Every servo motor carries its ratings, wiring data and serial number on top of its painted aluminium housing, where a fitter can read them. The flat there is 49 mm wide between two ridges 0.5 mm high, and is free from the housing's front face to 100 mm behind it. On its centre line are two pin holes, 4 mm across, at 25.5 and 62 mm from that face; the label must cover both. The housing can reach 110 °C and gets hosed down. 3,000 are needed a year.

Polyester film stands 110 °C and water, takes print, and is cut from self-adhesive sheet on a cheap steel-rule die.

The label is 47 mm wide, which leaves about 1 mm to each ridge so that no edge rides up and peels. It is 76 mm long. The holes span 40.5 mm over their edges, so 35.5 mm is left to share beyond them: a wide glued border round each hole, and room for the text. At 0.2 mm thick it lies below the ridges, which shield its long edges from knocks.

The model, in CadQuery:

```python
"""Rating label."""

import cadquery as cq

LABEL_W = 47
LABEL_L = 76
LABEL_R = 0.5
LABEL_T = 0.2

result = (
    cq.Workplane("XY")
    .rect(LABEL_W, LABEL_L)
    .extrude(LABEL_T)
    .edges("|Z")
    .fillet(LABEL_R)
)
```
